Two hand levers lock a sliding quill in a milling head. Each lever's steel M12 stud would score the quill, so a loose piece goes between them.

- The quill is 110 mm in diameter, ground and hard chromed. It must not be marked.
- The hole points at the quill's axis and is 20.7 mm long from the housing's outside to the quill. It is threaded M12 for the outer 17 mm; the rest is 10.2 mm in diameter.
- The stud is 28 mm long and flat at its tip.
- A hard pull on the lever gives about 3 kN.
- The piece goes in from outside, before the lever.
- Grease and some fine chips; 40 a year.

The piece has to be softer than hard chrome and still carry 3 kN, so I choose brass C360, turned from bar and parted off.

A diameter of 10 mm passes through the M12 thread's core and is guided in the 10.2 mm hole. At 8 mm long it sits straight there, and it keeps the stud's tip 8 mm from the quill. The thread ends 3.7 mm from the quill, so the stud has about 4 mm left to follow wear.

Both ends are flat with 0.5 mm chamfers, so it can't go in the wrong way round. A flat face meets the round quill along a line. By the formula for line contact, 3 kN presses this out to a strip about 1.1 mm wide and 9 mm long, at about 300 MPa on average. The brass may bed in a little there, but the full face never bears: at its edge it stands 0.18 mm off the quill. The chrome is far harder and takes no mark from it. On the outer end, where the stud bears on the full 9 mm face, 3 kN is 47 MPa. The pad can turn with the stud: the stud grips it at a mean radius of 3 mm, the line on the quill at only 2.25 mm. It then rubs on the chrome through the last of the lever's turn, and it's the brass that wears.

CAD program (build123d, mm):

```python
"""Clamp pad."""

import math
from build123d import *

LEAD_IN = 0.5


def stepped(*steps, start=0, chamfer=LEAD_IN, inside=False):
    """A turned contour as (radius, z), from steps (diameter, z at which it ends); standing edges are chamfered."""
    way = -1 if inside else 1
    points = [(steps[0][0] / 2 - way * chamfer, start), (steps[0][0] / 2, start + chamfer)]
    for (d, z), (following, _) in zip(steps, steps[1:]):
        size = min(chamfer, abs(following - d) / 2)
        if (following - d) * way > 0:
            points += [(d / 2, z), (following / 2 - way * size, z), (following / 2, z + size)]
        else:
            points += [(d / 2, z - size), (d / 2 - way * size, z), (following / 2, z)]
    d, z = steps[-1]
    points += [(d / 2, z - chamfer), (d / 2 - way * chamfer, z)]
    return [p for p, before in zip(points, [None] + points) if not before or math.dist(p, before) > 1e-6]


PAD_D = 10
PAD_L = 8
PAD_OUTSIDE = stepped((PAD_D, PAD_L))


def outline(points, plane=Plane.XY):
    with BuildSketch(plane) as sketch:
        with BuildLine():
            Polyline(*points, close=True)
        make_face()
    return sketch.sketch


def section(outside, inside=None):
    """Half section of a turned piece, from its contours (radius, z)."""
    return outline(outside + (inside or [(0, outside[0][1]), (0, outside[-1][1])])[::-1], Plane.XZ)


def drill(*patterns):
    """Cuts patterns of holes out of the part that is being built."""
    for holes in patterns:
        size = holes.size
        with Locations(*[Plane(p, z_dir=holes.out) for p in holes.points]):
            if size.wide and size.wide_depth < size.depth:
                CounterBoreHole(size.d / 2, size.wide / 2, size.wide_depth, size.depth)
            else:
                Hole(max(size.d, size.wide) / 2, size.depth)
            if size.lead_in:
                mouth = max(size.d, size.wide) / 2 + size.lead_in
                Cone(mouth - size.lead_in - 0.2, mouth, size.lead_in + 0.2, align=(Align.CENTER, Align.CENTER, Align.MAX), mode=Mode.SUBTRACT)


def ring(outside, inside=None, *patterns):
    """A turned piece with its holes."""
    with BuildPart() as piece:
        revolve(section(outside, inside), Axis.Z)
        drill(*patterns)
    return piece.part


result = ring(PAD_OUTSIDE)
```
